Inside the air damper of a prosthetic knee, a coil spring 16.7 mm inside and 20.5 mm outside pushes the piston up. This part keeps the spring straight and fills space, because spare air under the piston makes the damping soft. It stands on the flat head of the spring adjuster, in a 21 mm bore, and the spring rests on it with up to 112 N. Measured from that head, the piston's flat boss comes down to 33.5 mm at full bend, and its screw head, 8.5 mm across, to 28.5 mm. The adjuster can rise 4 mm and bring everything that much closer. It works dry and clean; 500 a year.

The spring rubs along this part at every step, so it is turned from acetal, which is light and slides dry on steel.

To fill as much air space as possible, the post is made as long and thick as its neighbours allow. At 16.3 mm it leaves 0.2 mm a side inside the spring. With the adjuster fully up, the piston's boss stops 29.5 mm above the adjuster's head, so the whole guide is 29 mm high. The screw head comes lower still, to 24.5 mm, and dips into a recess 9.3 mm across and 5 mm deep, again with 0.5 mm to spare.

A foot 20.7 mm across and 1 mm thick fits the bore and carries the spring's end coil. The last 3 mm of the post taper by 0.8 mm a side, so that the coils slip over it during assembly and do not catch when the spring closes.

The model, in CadQuery:

```python
"""Spring guide."""

import cadquery as cq

CUP_BORE = 21
ADJUSTER_HEAD = (15.5, 19.5)
SPRING_GUIDE_D, SPRING_GUIDE_FOOT, SPRING_GUIDE_TOP, SPRING_GUIDE_RECESS = 16.3, 1, 48.5, (9.3, 5)  # it also sets the dead air

SPRING_GUIDE_L = SPRING_GUIDE_TOP - ADJUSTER_HEAD[1]
SPRING_GUIDE = [(CUP_BORE / 2 - 0.15, 0), (CUP_BORE / 2 - 0.15, SPRING_GUIDE_FOOT), (SPRING_GUIDE_D / 2, SPRING_GUIDE_FOOT),
                (SPRING_GUIDE_D / 2, SPRING_GUIDE_L - 3), (SPRING_GUIDE_D / 2 - 0.8, SPRING_GUIDE_L)]

guide = (
    cq.Workplane("XZ")
    .polyline([(0, 0), *SPRING_GUIDE, (0, SPRING_GUIDE_L)])
    .close()
    .revolve(360, (0, 0), (0, 1))
    .faces(">Z")
    .workplane(origin=(0, 0, SPRING_GUIDE_L))
    .hole(SPRING_GUIDE_RECESS[0], SPRING_GUIDE_RECESS[1])  # room for the piston screw's head
)

result = guide
```
